At the rear of a cart's frame, a cross beam that holds the roof posts hangs below the two rails of the seat frame. Design the link between each rail and the beam; 800 are needed a year.

Measured from the middle of the beam's top face:
- The beam's top is 40 mm wide from front to rear, with 3 mm corner radii.
- The rail's flat underside is 80 mm higher. The rail is 30 mm wide, with the same radii, and ends 25 mm ahead of the datum, so the two do not overlap.
- A 30 mm wide cross tube of the seat frame butts against the rail's inner side, from 25 to 55 mm ahead of the datum. Its underside is level with the rail's.
- Both joints are welded; from front to rear, the link should land on the flats.
- Load: 1,800 N down on the beam at either link, from a person sitting on a wheel arch as the cart meets a bump.
- Outdoors, under the bodywork.

Because the rail ends ahead of the beam, a vertical post cannot meet both. The link has to lean.

I use 30 × 30 × 2 mm square tube in S355, as wide as the rail. A lean of 28° shifts it 80 × tan 28° = 42.5 mm over its height. Each mitred end is 30 / cos 28° = 34 mm long. At the bottom this just fills the flat between the beam's corner radii; at the top it stops 0.5 mm short of the rail's end. At the sides the tube is flush with the rail, whose rounded corner leaves a groove for the weld on the outer side. On the inner side the cross tube closes that groove: there the seam between cross tube and rail is ground flush first, and a fillet joins the link to the cross tube's underside.

The two mitres are parallel, so the saw keeps one angle for both cuts. Along its axis the tube is 90.6 mm long.

The offset load bends the top joint with 1,800 N × 42.5 mm = 77 N m, which is 41 MPa, and the direct pull adds about 8 MPa.

The part in FreeCAD (millimetres):

```python
"""Hanger, the left one, in its place on the cart: y runs rearward and z up.
The middle of the beam's top face lies at y = 1150, z = 350; the link's own middle is at x = 150."""

import math
import FreeCAD as App
import Part
from FreeCAD import Vector


def cosd(angle):
    return math.cos(math.radians(angle))


SQUARE = (30, 30)
TUBE_WALL = 2
TUBE_R = 3
BAY_X, BAY_Z, BAY_Y = 150, 445, (612, 1110)  # top rails of the battery bay, and their cross tubes
POST_BEAM_Z, HANGER_LEAN = 330, 28

TOP, FOOT = BAY_Z - 15, POST_BEAM_Z + 20
LENGTH = (TOP - FOOT) / cosd(HANGER_LEAN)


def rounded_bar(wide, high, radius):
    """A bar along z, its top end's middle at the origin, with spare length at both ends for the mitres."""
    spare = SQUARE[0]
    bar = Part.makeBox(wide, high, LENGTH + 2 * spare, Vector(-wide / 2, -high / 2, -LENGTH - spare))
    return bar.makeFillet(radius, [e for e in bar.Edges if e.BoundBox.ZLength > LENGTH])


wide, high = SQUARE
tube = rounded_bar(wide, high, TUBE_R).cut(
    rounded_bar(wide - 2 * TUBE_WALL, high - 2 * TUBE_WALL, TUBE_R - TUBE_WALL))
tube.Placement = App.Placement(Vector(BAY_X, BAY_Y[1] - 2.5, TOP), App.Rotation(Vector(1, 0, 0), HANGER_LEAN))

# both ends are mitred level
slab = Part.makeBox(100, 300, TOP - FOOT, Vector(BAY_X - 50, BAY_Y[1] - 150, FOOT))
result = tube.common(slab)
Part.show(result)
```
